- Job: lie between a gear motor's bracket and the aluminium base plate of a bedside machine, and soften the hum that reaches the plate.
- Bracket foot: 76 mm wide and flat for 26 mm from its free edge. It then bends upward with a 6 mm outside radius.
- Two M4 bolts clamp foot and plate together. They stand 9 mm from the free edge, at 9 and 67 mm from one end.
- The motor weighs 0.66 kg and turns a screw with 1 N m.
- Its shaft is lined up after these bolts are tight. The motor's holes allow 0.6 mm each way for that.
- Indoors, dry, warm from the motor.
- Yearly need: 400.

A flat pad of rubber sheet does this job, cut out in one stroke with its holes.

Thickness is the real choice. Softer mounting wants more rubber, but the bolts squeeze it and the shaft sinks with it. At 2 mm, a squeeze of 20 % is 0.4 mm, which the motor's 0.6 mm of play can still take up. At 4 mm the same squeeze would use more than there is.

The outline is 76 × 26 mm, the whole flat of the bracket's foot. It ends where the bend begins, since rubber beyond that line would carry nothing. Corners have a 3 mm radius.

The two holes are 4.5 mm, so the M4 bolts pass freely. The bolts still carry some vibration past the rubber, so the pad softens the hum but does not isolate the motor.

The part in build123d (millimetres):

```python
"""Motor cushion, drawn where it lies in the machine: the foot's free edge is at x = 903, its ends are at y = -26 and 50, and the base plate's top is z = 0."""

from build123d import *

MOTOR_FACE = 935
BRACKET_SPAN = (-26, 50)
BRACKET_TOE = 903
BRACKET_BOLTS = [(912, y) for y in (-17, 41)]
CUSHION_T = 2
CLEARANCE = {2: 2.4, 3: 3.4, 4: 4.5, 5: 5.5}


def rounded_outline(*corners):
    """A face through (x, y) or (x, y, radius) corners."""
    with BuildSketch() as outline:
        Polygon(*[c[:2] for c in corners], align=None)
        for x, y, radius in (c for c in corners if len(c) == 3):
            fillet(outline.vertices().sort_by_distance((x, y, 0))[0], radius)
    return outline.sketch


with BuildPart() as cushion:
    with BuildSketch():
        add(rounded_outline(*[(x, y, 3) for x, y in ((BRACKET_TOE, BRACKET_SPAN[0]), (MOTOR_FACE - 6, BRACKET_SPAN[0]), (MOTOR_FACE - 6, BRACKET_SPAN[1]), (BRACKET_TOE, BRACKET_SPAN[1]))]))
        with Locations(*BRACKET_BOLTS):
            Circle(CLEARANCE[4] / 2, mode=Mode.SUBTRACT)
    extrude(amount=CUSHION_T)

result = cushion.part
```
